The fixed friction plate of a spring-applied holding brake inside a motor.

- Datum: its friction face. A phenolic disc rubs there between 62 and 76 mm diameter, pressed on with 624 N.
- Behind that face, three spacer collars, 7 mm outside, stand on an 85 circle at 60, 180 and 300 degrees. An M3 screw runs through each into the brake's body.
- A hub with corners 45 across turns in the middle.
- The motor's winding leads pass close in front, so nothing should stick out there. Room: 100 across, 5 deep.
- The face must stay flat and dry, and not rust to the disc.
- 20,000 a year.

The disc pushes on a ring at radius 35, and three screws at 42.5 hold it. With the supports outside the load, the ring bends most midway between two screws: about 0.07 x 624 N x 37 mm = 1.6 N m. At 2.9 mm thickness, on its 18.7 mm of width, that is about 60 MPa. DC01 yields at 140 or more, so plain blanked steel will do.

The outside is 93.5, which leaves 0.9 mm beyond the countersinks. The 56 bore clears the hub's corners by 5.5 and stays inside the lining's inner edge, so the whole rim rubs on steel. Countersunk screws keep the front flush for the leads. The friction face is ground flat after drilling, and a dry phosphate coat keeps off rust without oil.

The part in CadQuery (millimetres):

```python
"""Brake plate. z = 0 on its countersunk front; the friction face is at z = 2.9, and the collars stand on it toward +z."""

import math
import cadquery as cq

CLEAR = {2.5: 2.9, 3: 3.4, 4: 4.5, 6: 6.6}
BRAKE_D = 93.5
BRAKE_PCD = 85
PLATE_T = 2.9
PLATE_BORE = 56
COLLAR_ANGLES = (60, 180, 300)
SUNK_HEAD_D = 6.72


def polar(radius, angle):
    return radius * math.cos(math.radians(angle)), radius * math.sin(math.radians(angle))


def circle_of(diameter, angles):
    return [polar(diameter / 2, angle) for angle in angles]


def make_brake_plate():
    return (
        cq.Workplane("XY")
        .circle(BRAKE_D / 2)
        .circle(PLATE_BORE / 2)
        .extrude(PLATE_T)
        .copyWorkplane(cq.Workplane("back"))
        .pushPoints([(-x, y) for x, y in circle_of(BRAKE_PCD, COLLAR_ANGLES)])
        .cskHole(CLEAR[3], SUNK_HEAD_D, 90)
    )


result = make_brake_plate()
```
